- Job: hold a 150 W soldering iron on a curved carrier, so that its angle can be reset while the tip stays where it is.
- Datum: the iron's tip and axis.
- Iron: 18 mm barrel between collars 80 and 115.1 mm from the tip; 0.12 kg. The tip runs at up to 500 °C.
- Carrier: aluminium plate, 8 mm thick, its near face 24 mm from the iron's axis. It has a slot 6.05 mm wide along an arc of 100 mm radius about the tip, reachable from behind.
- A matching cap closes on the barrel from the other side. Its two M4 screws lie 13.5 mm either side of the axis, 97.5 mm from the tip; its face stops 0.3 mm beyond the axis.
- Tip force: about 6.5 N, up to 75 mm off the clamp's middle at the flattest setting.
- The carrier's guide must stay cool.
- Yearly need: 120.

Heat decides the material. Aluminium would pass the barrel's heat straight into the carrier and its guide. Phenolic laminate insulates, can be milled and takes threads at this light load.

The block is 36 mm wide and 35 mm long, so it fits between the collars with 0.1 mm to spare. A new iron therefore returns to the same place. Its half of the 18 mm bore stops 0.3 mm short of the axis; with the cap's 0.3 mm that leaves a 0.6 mm gap, so the two M4 screws close on the barrel and not on each other.

On the carrier's side, two 6 mm dowels sit 24 mm apart, both 100 mm from the tip. They run in the slot and keep the iron aimed at the arc's centre at any angle. An M5 thread between them, 11.5 mm deep, locks the setting. The tip's 6.5 N on a 75 mm lever puts little more than 6.5 x 75 / 24 = 20 N on each dowel.

CAD program (build123d, mm):

```python
"""Iron clamp."""

import math
from functools import cache
from build123d import *

ARC_R = 100
ARC_Y = 24
IRON_D = 18
CLAMP_S = (80, 115)
CLAMP_W = 36
ARC_DOWEL_X = 12
PITCH = {3: 0.5, 4: 0.7, 5: 0.8, 6: 1, 8: 1.25, 10: 1.5, 20: 2.5}
DOWEL = 6
UP = (0, 0, 1)
RIGHT = (1, 0, 0)
FORE = (0, -1, 0)
AFT = (0, 1, 0)
BELOW = (Align.CENTER, Align.CENTER, Align.MAX)
ADD, CUT = Mode.ADD, Mode.SUBTRACT


def at(x=0, y=0, z=0, up=UP, along=None):
    """A place whose z points along up, and whose x along along."""
    return Plane((x, y, z), along or (AFT if abs(up[0]) > 0.9 else RIGHT), up).location


def pm(half, middle=0):
    return (middle - half, middle + half)


def grid(xs, ys):
    return [(x, y) for x in xs for y in ys]


def mid(pair):
    return (pair[0] + pair[1]) / 2


def span(pair):
    return pair[1] - pair[0]


def on_y(y, points, up):
    return [at(x, y, z, up) for x, z in points]


def block(xs, ys, zs, mode=ADD):
    with Locations((mid(xs), mid(ys), mid(zs))):
        Box(abs(span(xs)), abs(span(ys)), abs(span(zs)), mode=mode)


def drill(places, d, deep):
    with Locations(*places):
        Cylinder(d / 2, deep, align=BELOW, mode=CUT)


def tap(places, m, deep):
    """Blind thread, its core drilled three pitches deeper."""
    drill(places, m, deep)
    drill(places, m - PITCH[m], deep + 3 * PITCH[m])


def seat(places, d, deep, lead=0.5):
    """Reamed or bored H7, with a lead-in."""
    drill(places, d, deep)
    with Locations(*places):
        Cone(d / 2 - 0.1, d / 2 + lead, lead + 0.1, align=BELOW, mode=CUT)


ARC_DOWELS = [(x, math.sqrt(ARC_R**2 - x * x)) for x in pm(ARC_DOWEL_X)]  # they run in the carrier's slot and keep the iron aimed at the arc's centre
CLAMP_SCREWS = grid(pm(13.5), [mid(CLAMP_S)])


@cache
def make_iron_clamp():
    with BuildPart() as clamp:
        block(pm(CLAMP_W / 2), (0.3, ARC_Y), CLAMP_S)
        drill([at(z=CLAMP_S[1])], IRON_D, span(CLAMP_S))
        tap(on_y(0.3, CLAMP_SCREWS, FORE), 4, 12.5)
        seat(on_y(ARC_Y, ARC_DOWELS, AFT), DOWEL, 7, 0.3)
        tap([at(0, ARC_Y, ARC_R, AFT)], 5, 11.5)
    return clamp.part


result = make_iron_clamp()
```
